The raised front of a battery case needs a removable cover that sheds rain and lets the main leads out backwards. X runs forwards from the step where the case rises, Z up from the top of two M6 screw tabs at X = 157, y = ±157.5.

The case is 346 mm wide outside. Its top edge lies 2 mm below the tabs as far as X = 253, then slopes down to X = 288, Z = -25. There the case's front sheet begins, with its outer upper edge at X = 292, Z = -27, and slopes on down forwards. Behind the step a lower lid lies at Z = -68, with its front edge at X = -4, and a tunnel ends at X = -5. Two bars in the tunnel lie 2 mm over the lower lid, from y = ±166 outwards, and reach forwards to the tunnel's end. Leads leave through two grommets for 40 mm holes at y = ±26, Z = -34. On each side a thumb screw with a 15 mm boss tightens on the case at X = 25, Z = -20. A turning deck passes 36 mm above the tabs. It is opened by hand for service. Yearly need: 120.

Rain must run off outside the case, so the cover overlaps it like the lid of a box. A brow that ended at X = 290 would stop 2 mm short of the front sheet's outer edge, and drip into the case. So the underside of this one runs on to X = 305, Z = -33, which is 13 mm past that edge. It slopes at 33° and clears the edge by 2 mm; 2° steeper, it would leave less than 1 mm.

One blank of 2 mm DC01 is laser-cut and folded into top, sloping brow, rear wall and two side skirts. The skirts' seams with brow and rear wall, which the model draws open, are welded shut and ground, and the cover is then painted. A moulded cover would need a tool that 120 a year can't repay.

Inside it is 347 mm wide, half a millimetre clear of the case on each side. The skirts hang to Z = -94, well below the case's top edge. The top lies on the screw tabs and stays 34 mm below the deck.

The rear wall stands 2 mm from the tunnel's end and comes down level with the lower lid. Its foot misses that lid's front edge by 1 mm, and rain that runs down the wall would drip through the slit into the case. So a self-adhesive EPDM lip strip, 2 mm thick, is stuck along the whole foot after painting: 8 mm up the wall's outside, with its lip reaching 12 mm back over the lower lid. Beyond y = ±164 the lip is cut off, or it would catch on the tunnel's bars when the cover is put on; there the strip's own thickness of 2 mm covers the slit. The wall has the two 40 mm holes for the grommets.

Each skirt has a 17 mm hole round the thumb screw's 15 mm boss. The boss pegs the skirt in place but tightens on the case, so it can't pull the thin sheet out of shape. All edges are dressed for hands.

The model, in OpenSCAD:

```openscad
/*
Nose lid.

x runs forwards and z up, as in the brief, but from another origin: the brief's X = 0 is x = 543 here, and its Z = 0 is z = 576.
*/

$fn = 96;
eps = 0.01;

SIDES = [-1, 1];  // right, left
THIN = 2;
GROMMET_HOLE = 40;
CASE_T = 3;
CASE_HALF = 170;
PACK_ROLLER_D = 19;
PACK_ROLLER_Z = 240.5;
CASE_FLOOR = PACK_ROLLER_Z + PACK_ROLLER_D / 2 + CASE_T;
PACK_STEP = 543;
LID_Z = 506;
NOSE_LID_Z = 576;
LID_HALF = CASE_HALF + CASE_T + 0.5;
LID_SKIRT = 482;
NOSE = [[730, CASE_FLOOR], [875, 400], [875, 514], [831, 549]];
NOSE_BROW = [797, NOSE_LID_Z];
TAB_W = 25;
TAB_Y = CASE_HALF - TAB_W / 2;
NOSE_SCREW_X = 700;
KNOB_AT = [568, 556];  // the knob's boss pegs the lid's skirt and tightens on the case
KNOB_HOLE = 17;
LID_WAY_Z = 542;

NOSE_LID_PLACES = [for (s = SIDES) [NOSE_SCREW_X, s * TAB_Y]];
NOSE_LID_REAR = PACK_STEP - 1;
LID_WAYS = [-26, 26];

// The brow's lip lies 13 mm past the front sheet's outer edge. An EPDM lip strip, not drawn, closes the slit between the rear wall's foot and the lower lid
rear = [NOSE_LID_REAR, NOSE_LID_Z];
lip = [NOSE[3][0] + 17, NOSE[3][1] - 6];

// Folds: inside radius, open seams between panels, and relief at the corners
radius = THIN;
seam = 0.3;
relief = 0.5;
brow_angle = atan2(NOSE_BROW[1] - lip[1], lip[0] - NOSE_BROW[0]);
brow_normal = [sin(brow_angle), cos(brow_angle)];
rear_bend = rear + [radius, -radius];
brow_bend = NOSE_BROW - [radius * tan(brow_angle / 2), radius];
side_bend = [LID_HALF - radius, NOSE_LID_Z - radius];

function arc(centre, r, from, to, steps = 24) =
    [for (i = [0:steps]) let (a = from + (to - from) * i / steps) centre + r * [cos(a), sin(a)]];

module both_sides() {
    children();
    mirror([0, 1, 0]) children();
}

// Extrudes a profile of (x, z) outwards along -y, from the given distance to the middle
module sideways(start, length) {
    rotate([90, 0, 0]) translate([0, 0, start]) linear_extrude(length) children();
}

// Rear wall, top and brow, in one strip
module strip() {
    half = LID_HALF - seam;
    difference() {
        sideways(-half, 2 * half)
            polygon(concat(
                [[NOSE_LID_REAR - THIN, LID_Z + THIN]],
                arc(rear_bend, radius + THIN, 180, 90),
                arc(brow_bend, radius + THIN, 90, 90 - brow_angle),
                [lip + THIN * brow_normal, lip],
                arc(brow_bend, radius, 90 - brow_angle, 90),
                arc(rear_bend, radius, 90, 180),
                [[NOSE_LID_REAR, LID_Z + THIN]]
            ));
        both_sides() {
            // the top ends where the side folds start
            sideways(side_bend[0], 10)
                translate([rear_bend[0] - eps, NOSE_LID_Z - 1])
                    square([brow_bend[0] - rear_bend[0] + 2 * eps, THIN + 2]);
            // corner reliefs
            sideways(side_bend[0] - relief, 10) {
                translate([rear_bend[0] - 5, rear_bend[1]]) square(5);
                polygon([brow_bend, brow_bend + [0, 8], brow_bend + 8 * brow_normal]);
            }
        }
    }
}

module side_panel() {
    sideways(LID_HALF, THIN)
        difference() {
            polygon([rear, NOSE_BROW, lip, [lip[0] - 52, LID_SKIRT], [NOSE_LID_REAR, LID_SKIRT]]);
            translate([NOSE_LID_REAR - 1, LID_SKIRT - 1]) square([1 + seam, 100]);
            translate([NOSE_LID_REAR - 1, side_bend[1]]) square([300, 10]);
            translate(NOSE_BROW) rotate(-brow_angle) translate([-10, -seam]) square([90, 10]);
        }
}

module side_fold() {
    start = rear_bend[0] + relief;
    end = brow_bend[0] - relief;
    translate([start, 0, 0]) rotate([90, 0, 90]) linear_extrude(end - start)
        polygon(concat(
            [side_bend + [-eps, radius + THIN]],
            arc(side_bend, radius + THIN, 90, 0),
            [side_bend + [radius + THIN, -eps], side_bend + [radius, -eps]],
            arc(side_bend, radius, 0, 90),
            [side_bend + [-eps, radius]]
        ));
}

difference() {
    union() {
        strip();
        both_sides() {
            side_panel();
            side_fold();
        }
    }
    for (p = NOSE_LID_PLACES)
        translate(p) cylinder(d = 6.6, h = 2000, center = true);
    translate([KNOB_AT[0], 0, KNOB_AT[1]]) rotate([90, 0, 0])
        cylinder(d = KNOB_HOLE, h = 3 * CASE_HALF, center = true);
    for (y = LID_WAYS)
        translate([NOSE_LID_REAR, y, LID_WAY_Z]) rotate([0, 90, 0])
            cylinder(d = GROMMET_HOLE, h = 3 * THIN, center = true);
}
```
